100,000 a year of a strip that carries 4 mm balls between the fixed and intermediate members of a slide. Datum at the strip's centre: x across, y along the slide, z toward the fixed flange, z = 0 through the ball centres.

Two ball rows run at x = ±3.78. The fixed flange's face is at z = 2.02, and its side walls at x = ±5.8. From the other side a rounded crest of the intermediate member, radius 3.72 centred at x = 0, z = −4.32, rises between the rows. A small tab is bent up out of this crest at one end of the strip's room.

When the slide is fully drawn, tabs leave 154 mm of length for the strip. The cushioned stop gives then, so keep a few millimetres spare. In that position 150 N acts 297 mm ahead of the strip's middle and tilts the slide.

The strip is handled with its balls in before assembly. Grease, room temperature.

Tilting is resisted by balls far apart, so I put five per row at each end and none in the middle. The groups' centres are 118 mm apart, and the front one carries 150 × (297 + 59) / 118 = 450 N, about 45 N a ball. The strip itself only spaces them.

It is injection moulded in acetal, which slides well and is springy enough to snap. It measures 148 × 9.56 × 2 mm, which leaves 3 mm at each end. The pockets are spheres of 4.1 mm with a straight 3.9 mm bore through each, so a 4 mm ball snaps in and stays. The mould parts through the pockets, so their lips must strip off the steel. Plain spheres of 4.2 mm wouldn't: in a 2 mm strip their mouths measure 3.7 mm, which is an undercut of 14%, and acetal strips about 5%. With the bore the undercut is 5%. The strip can shift 0.19 mm up or down on its balls, which the 0.3 mm over the crest allows.

A groove along the underside clears the crest by 0.3 mm and leaves 1.3 mm of material above it. Its ends are chamfered 0.7 mm for the bend of the crest's tab.

The model, in CadQuery:

```python
"""Ball retainer."""

import cadquery as cq
from math import sqrt

HEIGHT = 45
WIDTH = 14
OUTER_T = 1.2
OUTER_BALL, INNER_BALL = 4, 5
PLAY = 0.02  # between a ball and each raceway; balls of graded sizes set it for each batch of members
SEAT_R, RACE_R = OUTER_BALL / 2 + PLAY, INNER_BALL / 2 + PLAY
OUTER_ROWS, OUTER_ROW_Z = (OUTER_T + SEAT_R, WIDTH - OUTER_T - SEAT_R), HEIGHT / 2 - OUTER_T - SEAT_R
MIDDLE_T = 1.2
RETAINER_LENGTH, RETAINER_T, RETAINER_POCKET, CREST_ROOM = 148, 2, OUTER_BALL + 0.1, 0.3
RETAINER_BORE = OUTER_BALL - 0.1  # holds the ball, and leaves lips that strip off the mould
RETAINER_W = OUTER_ROWS[1] - OUTER_ROWS[0] + RETAINER_T
RETAINER_POCKETS = [(x - WIDTH / 2, end * y) for x in OUTER_ROWS for end in (1, -1) for y in range(47, 72, 6)]
SEAT = SEAT_R + MIDDLE_T / 2
CREST_R = RACE_R + MIDDLE_T / 2
RACE_Z = OUTER_ROW_Z - sqrt((SEAT + CREST_R) ** 2 - (WIDTH / 2 - OUTER_ROWS[0]) ** 2)

# room for the crest
crest_room = (
    cq.Workplane("XZ", origin=(0, 0, RACE_Z - OUTER_ROW_Z))
    .circle(CREST_R + MIDDLE_T / 2 + CREST_ROOM)
    .extrude(RETAINER_LENGTH / 2, both=True)
)
pockets = cq.Workplane("XY").pushPoints(RETAINER_POCKETS).sphere(RETAINER_POCKET / 2, combine=False)
bores = cq.Workplane("XY").pushPoints(RETAINER_POCKETS).circle(RETAINER_BORE / 2).extrude(RETAINER_T, both=True)

retainer = (
    cq.Workplane("XY")
    .box(RETAINER_W, RETAINER_LENGTH, RETAINER_T)
    .edges("|Z")
    .fillet(0.5)
    .cut(crest_room)
    .edges("%CIRCLE")
    .edges(cq.selectors.RadiusNthSelector(-1))
    .chamfer(0.7)  # room for the bend of the crest's tab
    .cut(pockets)
    .cut(bores)
)

result = retainer
```
